- Carries a charging plug under a robot's wrist. Datum: tool axis, at the adapter's lower face; distances forward and down.
- Adapter: 20 mm spigot, 2 high; four M5 threads on a 42 mm circle, one straight forward; 4 mm dowel 27.5 forward.
- Plug: axis 34 down, pointing forward. Shank 32 mm; collar 37 x 37 x 13, centred 98 forward, floating 2.5 mm each way between cushions 9.5 mm long when fitted.
- A clamp closes from below at the plug's axis with four M4, at 86 and 110 forward, ±26.5.
- Camera 8 x 36 mm, 5.5 down, 23.5 to one side. On that side an M4 screw holds the box, 98 forward, 24 down, through a 12 mm pad that reaches in to 32.05 off centre.
- Box: 66 mm wide inside. The frame enters from below between blocks 63 to 73 forward, 24.9 off centre, and others from 29 behind.
- M6 earth lug. Push and pull 80 N.
- 60 yearly, indoors.

The plug's position depends on this piece, so I mill it from a 6061-T6 block in four set-ups (from above, from below, from the front and from the camera's side) and anodise it, masked under the earth lug.

A plate 7 mm thick bolts to the adapter. At the front it becomes a block 40 mm long and 34 deep that ends at the plug's axis, the upper half of a split mount. Its pocket is 42 wide and 32 long, which gives the collar its 2.5 mm and the cushions their length. A 37 mm bore through the 4 mm end walls stops the shank when the rubber has given its travel.

Behind the block the plate narrows to 42 mm, so that it passes the box's blocks. That waist sees 80 N x 30.5 mm = 2.4 N m, or 7 MPa.

The camera lies in an 8.1 mm bore above the pocket's corner.

CAD program (FreeCAD, mm):

```python
"""Tool frame. Reaches forward from the adapter, and ends in the upper half of the plug's mount.
Forward is -x, up is +z and the camera's side is +y; the adapter's lower face, the brief's datum, lies at z = -130."""

import math
import FreeCAD as App
import Part
from FreeCAD import Vector

FLANGE_Z = -114
PITCH = {2: 0.4, 2.5: 0.45, 3: 0.5, 4: 0.7, 5: 0.8, 6: 1.0, 8: 1.25, 10: 0.75, 12: 0.5, 15: 0.5, 20: 0.75, 32: 1.5}  # from 10 on they are fine
TAP_DRILL = {2: 1.6, 2.5: 2.05, 3: 2.5, 4: 3.3, 5: 4.2, 6: 5.0, 8: 6.8, 10: 9.2, 12: 11.5, 15: 14.5, 20: 19.25, 32: 30.5}
CLEARANCE = {2: 2.4, 2.5: 2.9, 3: 3.4, 4: 4.5, 5: 5.5, 6: 6.6, 8: 9}
SLIP = 0.04
REGISTER = 0.02


def spaced(count, first=0):
    return tuple(first + 360 * k / count for k in range(count))


X = Vector(1, 0, 0)
Y = Vector(0, 1, 0)
Z = Vector(0, 0, 1)

ISO_CIRCLE = 50
ADAPTER = 13
TOOL_BOLTS = spaced(4)
TOOL_DOWEL = (-27.5, 0)
TOOL_Z = FLANGE_Z - ADAPTER
TOOL_X = (-124, 42)
TOOL_WALL = 3
PLUG_Z = -164
PLUG_BODY = 32
CLAMP_X = (-118, -78)
CLAMP_SCREWS = (24, 53)
CLAMP_WIDTH = 64
TOOL_FRAME = 7
PLUG_FLOAT = 2.5
PLUG_COLLAR = 13
CUSHION = 10
SQUEEZE = 0.5
PLUG_WAY, PLUG_X = PLUG_BODY + 2 * PLUG_FLOAT, sum(CLAMP_X) / 2
POCKET, POCKET_LENGTH, POCKET_R = PLUG_WAY + 2 * PLUG_FLOAT, PLUG_COLLAR + 2 * (CUSHION - SQUEEZE), 3.5
CAMERA = 8
CAMERA_AT = (23.5, -135.5)
EARTH_AT, BOX_STAY = (-15, -19), Vector(PLUG_X, CLAMP_WIDTH / 2, -154)  # the frame's earth screw, and the screw that keeps the box from turning


def circle_of(diameter, angles):
    return [(diameter / 2 * math.cos(math.radians(a)), diameter / 2 * math.sin(math.radians(a))) for a in angles]


def rod(diameter, start, way, length):
    return Part.makeCylinder(diameter / 2, length, start, way)


def block(xs, ys, zs):
    return Part.makeBox(xs[1] - xs[0], ys[1] - ys[0], zs[1] - zs[0], Vector(xs[0], ys[0], zs[0]))


def rounded_block(xs, ys, zs, radius):
    """A block with its upright edges rounded."""
    solid = block(xs, ys, zs)
    upright = [e for e in solid.Edges if abs(e.Vertexes[0].Z - e.Vertexes[-1].Z) > 1]
    return solid.makeFillet(radius, upright)


def slot(length, width, centre, height):
    """An upright slot along x, on its centre."""
    a, r = (length - width) / 2, width / 2
    outline = Part.Wire([
        Part.LineSegment(centre + Vector(-a, -r, 0), centre + Vector(a, -r, 0)).toShape(),
        Part.Arc(centre + Vector(a, -r, 0), centre + Vector(a + r, 0, 0), centre + Vector(a, r, 0)).toShape(),
        Part.LineSegment(centre + Vector(a, r, 0), centre + Vector(-a, r, 0)).toShape(),
        Part.Arc(centre + Vector(-a, r, 0), centre + Vector(-a - r, 0, 0), centre + Vector(-a, -r, 0)).toShape(),
    ])
    return Part.Face(outline).extrude(Vector(0, 0, height))


FRAME_Z = TOOL_Z - TOOL_WALL
FRAME_X = (CLAMP_X[0], 28)
CLAMP_PLACES = [(PLUG_X + x * CLAMP_SCREWS[0] / 2, y * CLAMP_SCREWS[1] / 2) for x in (-1, 1) for y in (-1, 1)]


def tool_frame_holes():
    under = FRAME_Z - TOOL_FRAME
    through = [(CLEARANCE[5], place) for place in circle_of(ISO_CIRCLE - 8, TOOL_BOLTS)]
    through += [(20 + SLIP, (0, 0)), (6, EARTH_AT), (4 + REGISTER, TOOL_DOWEL)]
    cutters = [rod(d, Vector(x, y, under - 1), Z, TOOL_FRAME + 2) for d, (x, y) in through]
    for x, y in CLAMP_PLACES:
        cutters.append(rod(4, Vector(x, y, PLUG_Z), Z, 11))
        cutters.append(rod(TAP_DRILL[4], Vector(x, y, PLUG_Z), Z, 11 + 3 * PITCH[4]))
    cutters.append(rod(CAMERA + 0.1, Vector(CLAMP_X[0], *CAMERA_AT), X, CLAMP_X[1] - CLAMP_X[0] + 8))
    return cutters


def box_stay_hole():
    return rod(4, BOX_STAY, Y * -1, (CLAMP_WIDTH - POCKET) / 2 + 1)


def plug_room():
    """The pocket for the cushions, and the way through its end walls, which stop the shank when the rubber has given its travel."""
    pocket = rounded_block((PLUG_X - POCKET_LENGTH / 2, PLUG_X + POCKET_LENGTH / 2), (-POCKET / 2, POCKET / 2),
                           (PLUG_Z - POCKET / 2, PLUG_Z + POCKET / 2), POCKET_R)
    return pocket.fuse(rod(PLUG_WAY, Vector(TOOL_X[0] + 60, 0, PLUG_Z), X * -1, 60))


part = rounded_block(FRAME_X, (-CLAMP_WIDTH / 2, CLAMP_WIDTH / 2), (PLUG_Z, FRAME_Z), 4)
cutters = [block((CLAMP_X[1], 40), (-40, 40), (PLUG_Z - 1, FRAME_Z - TOOL_FRAME))]
for side in (-1, 1):
    # a waist, to pass the box's blocks
    cutters.append(slot(50, 22, Vector(CLAMP_X[1] + 26, side * CLAMP_WIDTH / 2, PLUG_Z - 1), FRAME_Z - PLUG_Z + 2))
cutters += [plug_room(), *tool_frame_holes(), box_stay_hole()]
for cutter in cutters:
    part = part.cut(cutter)

result = part.removeSplitter()
Part.show(result)
```
